A quadcopter's landing leg, a 14 × 12 mm tube, is held under the body plate by this joint, and must come out for replacement. The datum is where the leg's axis meets the plate's underside: the leg runs down and outward at 17° from vertical and starts 6.7 mm along the axis, with a 3.1 mm hole on its outboard side 5 mm further on; four M3 screws come down through the plate, 2.5 mm inboard and 9.5 mm outboard, 11.5 mm fore and aft, and a thin cable passes up out of the tube, with a plug that fits through an 8 × 3.6 mm slot. A hard landing pushes up with 128 N at the skid, 88 mm outboard, and a snagged skid twists the leg with 5 N·m. Make 800 a year.

The joint needs a slanted face, a true bore and strong threads, so I mill it from aluminium 6061-T6.

The flange is 31 mm long fore and aft and reaches nearly 18 mm outboard. On landing it pivots on that edge, and each inner screw pulls with about 200 N, which is easy for an M3. The leg slides into a 14.1 mm socket and stands on a shoulder. An 11 mm hole above passes the plug. A screw from outboard enters the leg's hole and sets its direction.

A pinch screw takes up the play. A lengthwise slit alone would leave the socket closed above it, and too stiff to squeeze. So a cross slit, half way through, frees a collar about 10 mm high that can close on the tube. Both slits are 1.6 mm wide, so the jaws don't meet first. Grip against the 5 N·m twist, and stress at the cross slit's ends, are to be tested.

The part in CadQuery (millimetres):

```python
"""Leg bracket. The leg runs along Z; the slanted top lies under the bottom plate."""

import math
import cadquery as cq

CLEAR_M3 = 3.2
LEAD_IN = 0.4
SEAT_PLAY = 0.1  # the tubes are used as wrapped, within 0.1 of their size; the pinch screws take up the play
BELLY_Z = 297
SLIT_SAW = 32
SPLAY = 17
LEG_D = 14
LEG_L = 288
LEG_START = 7
FOAM_D = 17
SKID_Z = FOAM_D / 2
LEG_REACH = (BELLY_Z - SKID_Z) / math.cos(math.radians(SPLAY))
HIP_D, HIP_L, HIP_FLANGE, HIP_W, HIP_IN, HIP_OUT = 19, 34, 8.5, 31, -9.8, 17  # leg bracket
HIP_LUG_W, HIP_BLEND, HIP_BORE, HIP_SOCKET, HIP_PINCH, HIP_SLIT_AT = 10, 4.2, 11, LEG_D + SEAT_PLAY, (13, -28), (22, -29)
HIP_SLIT, HIP_CROSS_SAW, HIP_CROSS_AT = 1.6, 50, (24, -23)  # a cross slit, half way through, frees the collar that the pinch screw closes
HIP_SCREWS = [(x, y) for x in (-2.5, 9.5) for y in (-11.5, 11.5)]
HIP_KEY = 5  # from the leg's top to the screw that enters it


def keyhole(diameter, lug_width, lug_reach, blend, height):
    """A sleeve with a pinch lug toward +x."""
    lug = cq.Workplane("XY").box(lug_reach, lug_width, height, centered=(False, True, False))
    return (
        cq.Workplane("XY")
        .circle(diameter / 2)
        .extrude(height)
        .union(lug)
        .edges("|Z and (not >X)")
        .fillet(blend)
        .edges("|Z and >X")
        .fillet(1.5)
    )


HIP_SEAT = LEG_START + LEG_L - LEG_REACH
HIP_TOP = cq.Plane(
    origin=(0, 0, 0),
    xDir=(math.cos(math.radians(SPLAY)), 0, -math.sin(math.radians(SPLAY))),
    normal=(math.sin(math.radians(SPLAY)), 0, math.cos(math.radians(SPLAY))),
)

# flange, cut off along the slanted top
flange = (
    cq.Workplane("XY")
    .box(HIP_OUT - HIP_IN, HIP_W, 2 * HIP_FLANGE)
    .edges("|Z")
    .fillet(3)
    .translate(((HIP_IN + HIP_OUT) / 2, 0, 0))
    .cut(cq.Workplane(HIP_TOP).rect(4 * HIP_W, 4 * HIP_W).extrude(HIP_W))
)
sleeve = keyhole(HIP_D, HIP_LUG_W, HIP_OUT, HIP_BLEND, HIP_L - HIP_FLANGE).translate((0, 0, -HIP_L))

# leg socket with its lead-in, and the bore above it
socket = (
    cq.Workplane("XZ")
    .polyline([
        (0, -HIP_L),
        (HIP_SOCKET / 2 + LEAD_IN, -HIP_L),
        (HIP_SOCKET / 2, -HIP_L + LEAD_IN),
        (HIP_SOCKET / 2, HIP_SEAT),
        (0, HIP_SEAT),
    ])
    .close()
    .revolve(360, (0, 0, 0), (0, 1, 0))
)
bore = cq.Workplane("XY").circle(HIP_BORE / 2).extrude(HIP_L, both=True)

# screw holes
screws = cq.Workplane(HIP_TOP).pushPoints(HIP_SCREWS).circle(1.5).extrude(-14)
pinch_plane = cq.Workplane("XZ", origin=(HIP_PINCH[0], 0, HIP_PINCH[1]))
pinch_thread = pinch_plane.circle(1.5).extrude(HIP_LUG_W, both=True)
pinch_clearance = pinch_plane.circle(CLEAR_M3 / 2).extrude(-HIP_LUG_W)
key = cq.Workplane("YZ", origin=(0, 0, HIP_SEAT - HIP_KEY)).circle(1.5).extrude(HIP_OUT)

# saw slits
slit = (
    cq.Workplane("XZ")
    .center(HIP_SLIT_AT[0], HIP_SLIT_AT[1] - 15)
    .slot2D(30 + SLIT_SAW, SLIT_SAW, 90)
    .extrude(HIP_SLIT / 2, both=True)
)
cross_slit = (
    cq.Workplane("XY", origin=(HIP_CROSS_AT[0], 0, HIP_CROSS_AT[1]))
    .circle(HIP_CROSS_SAW / 2)
    .extrude(HIP_SLIT / 2, both=True)
)

result = (
    flange.union(sleeve)
    .cut(socket)
    .cut(bore)
    .cut(screws)
    .cut(pinch_thread)
    .cut(pinch_clearance)
    .cut(key)
    .cut(slit)
    .cut(cross_slit)
)
```
